- Leads air from a fan through a heat sink to exhaust slots at the rear of a bench instrument, and carries the fan and a circuit board.
- Datum: x from centre, y forward from the unit's rear, z 0 at the underside of the deck, which closes the top.
- Heat sink: x ±75, y 61 to 209, fins down to z −49; M4 threads in its flanks at y 75 and 195, z −5.
- Fan: 120 x 120 x 25 mm, blows upward, centred at y 181, M4 fixings 105 mm apart both ways, below the fins.
- Circuit board: hangs on four M3 spacers at x ±60, y 36 and 110.
- Exhaust slots: at y 14, down to z −42.
- Rear panel: inner face at y 8; its M3 screws point forward at x ±68.5, z −63.3.
- Flat cable, 31 mm wide, drops through at x −20, y 33, inside a glued rubber guard.
- Dry, warm air; 1,500 a year.

The deck already closes the top and the sink fills the middle, so the duct needs only a floor, two sides and a front. I punch it from 1 mm galvanised steel on a turret press and fold it, with no die to pay for at 1,500 a year.

The sides stand 150 mm apart and screw to the sink's flanks, so air can't slip past the fins at the sides. The front wall stands just ahead of the fan and sends the air rearward. It is 2 mm short at each side, so the folds don't collide.

The floor's upper face lies 4.4 mm below the fins. The fan's 30 mm screws pass 25 mm of fan and 1 of sheet and end 4 mm above the floor, just short of the fins. The gap also lets air slip under the fins: 4.4 x 150 = 660 mm², beside some 4,300 mm² between them. A strip of soft foam, 6 mm thick and 10 wide, must be glued across the floor at y 100 to close it.

1 mm of sheet gives M4 hardly more than one turn, so the fan screws go into clinch nuts. Two 9 mm tabs fold down behind the rear panel and carry nuts for its screws. The cable hole is 37 x 11, 3 mm clear of the cable at each end, so the guard can reach in past the metal edge.

CAD program (build123d, mm):

```python
"""Duct. x and y are as in the brief, but z 0 lies 196 mm below the underside of the deck."""

from math import radians, tan
from build123d import *

HALF = 125
FLEX_X, FLEX_Y, FLEX_W = -20, 33, 31
PANEL_Y = 7
SHEET = 1
PANEL_SCREW_X = 68.5
PANEL_SCREW_Z = 132.7
DECK_Y = (15, 248)
DECK_Z = 196
DUCT_Z, DUCT_Y, DUCT_TOP, TAB_W, TAB_LOW = 141.6, (11, 245), 195.5, 9, 128
FAN = 120
FAN_Y = 181
FAN_HOLES = 105
SPACERS = [(x, y) for x in (-60, 60) for y in (36, 110)]
CLINCH = {3: 4.2, 4: 5.4}  # holes for clinch nuts
BLOCK_Y = 135
SINK = 150
SINK_BASE = 10
DUCT_SCREW_Y, DUCT_SCREW_Z = (-60, 60), DECK_Z - SINK_BASE / 2
CUT = Mode.SUBTRACT
UP = (Align.CENTER, Align.CENTER, Align.MIN)


def slope(angle):
    return tan(radians(angle))


def span(size, middle=0):
    return middle - size / 2, middle + size / 2


FAN_SCREWS = [(x, y) for x in span(FAN_HOLES) for y in span(FAN_HOLES, FAN_Y)]


def drafted(sketch, plane, high, angle):
    """A sketch drawn up from its plane; it narrows by the draft angle."""
    with BuildPart() as prism:
        extrude(sketch, high)
        if angle:
            draft(prism.faces().filter_by(Axis.Z, reverse=True), Plane.XY, angle)
    return plane * prism.part


def box(x, y, z, r=0, draft=0, mode=Mode.ADD):
    """A block over the spans x and y, from z[0] to z[1]; it narrows that way by its draft."""
    with BuildSketch() as plan:
        size = abs(x[1] - x[0]), abs(y[1] - y[0])
        RectangleRounded(*size, r) if r else Rectangle(*size)
    add(drafted(plan.sketch, Plane((sum(x) / 2, sum(y) / 2, z[0]), (1, 0, 0), (0, 0, z[1] - z[0])), abs(z[1] - z[0]), draft), mode=mode)


def pins(places, z, d, draft=0, mode=Mode.ADD):
    """Round bosses or holes from z[0] to z[1]; they narrow that way by their draft."""
    h = abs(z[1] - z[0])
    with Locations([Location((*at, z[0]), (180 * (z[1] < z[0]), 0, 0)) for at in places]):
        Cone(d / 2, d / 2 - h * slope(draft), h, align=UP, mode=mode) if draft else Cylinder(d / 2, h, align=UP, mode=mode)


def cross(places, x, d, mode=CUT):
    """Holes or pins along x, at places (y, z)."""
    with Locations([(sum(x) / 2, *at) for at in places]):
        Cylinder(d / 2, abs(x[1] - x[0]), rotation=(0, 90, 0), mode=mode)


def outline(plane, points, grow=0):
    """A face through points (u, v) or (u, v, corner radius)."""
    with BuildSketch(plane) as face:
        Polygon(*[p[:2] for p in points], align=None)
        for u, v, r in (p for p in points if len(p) > 2):
            fillet(face.vertices().sort_by_distance((u, v, 0))[0], r)
        if grow:
            offset(amount=grow, kind=Kind.INTERSECTION)
    return face.sketch


def side(points, x, grow=0, mode=Mode.ADD):
    """A section (y, z) drawn out over the span x."""
    extrude(outline(Plane.YZ.offset(x[0]), points, grow), x[1] - x[0], dir=(1, 0, 0), mode=mode)


def front(points, y, mode=Mode.ADD):
    """A section (x, z) drawn out over the span y."""
    extrude(outline(Plane.XZ.offset(-y[0]), points), y[1] - y[0], dir=(0, 1, 0), mode=mode)


def mirrored(half):
    return [*half, *[(-p[0], *p[1:]) for p in reversed(half)]]


with BuildPart() as duct:
    x, y, z, t = SINK / 2, DUCT_Y[1], DUCT_Z, SHEET
    front(mirrored([(x + t, z, 2 * t), (x + t, DUCT_TOP), (x, DUCT_TOP), (x, z + t, t)]), (DECK_Y[0], y - 3 * t))
    side([(DUCT_Y[0], z), (y, z, 2 * t), (y, DUCT_TOP), (y - t, DUCT_TOP), (y - t, z + t, t), (DUCT_Y[0], z + t)], span(2 * (x - 2 * t)))
    y = PANEL_Y + t
    for at in span(2 * PANEL_SCREW_X):
        side([(DUCT_Y[0], z), (DUCT_Y[0], z + t), (y, z + t, 2 * t), (y, TAB_LOW), (y + t, TAB_LOW), (y + t, z, t)], span(TAB_W, at))
        with Locations(Location((at, y, PANEL_SCREW_Z), (-90, 0, 0))):
            Cylinder(CLINCH[3] / 2, t, align=UP, mode=CUT)
    pins([(0, FAN_Y)], (z, z + t), FAN - 4, mode=CUT)
    pins(FAN_SCREWS, (z, z + t), CLINCH[4], mode=CUT)
    pins(SPACERS, (z, z + t), 3.4, mode=CUT)
    box(span(FLEX_W + 6, FLEX_X), span(11, FLEX_Y), (z, z + t), 3, mode=CUT)
    cross([(BLOCK_Y + at, DUCT_SCREW_Z) for at in DUCT_SCREW_Y], (-HALF, HALF), 4.8)

result = duct.part
```
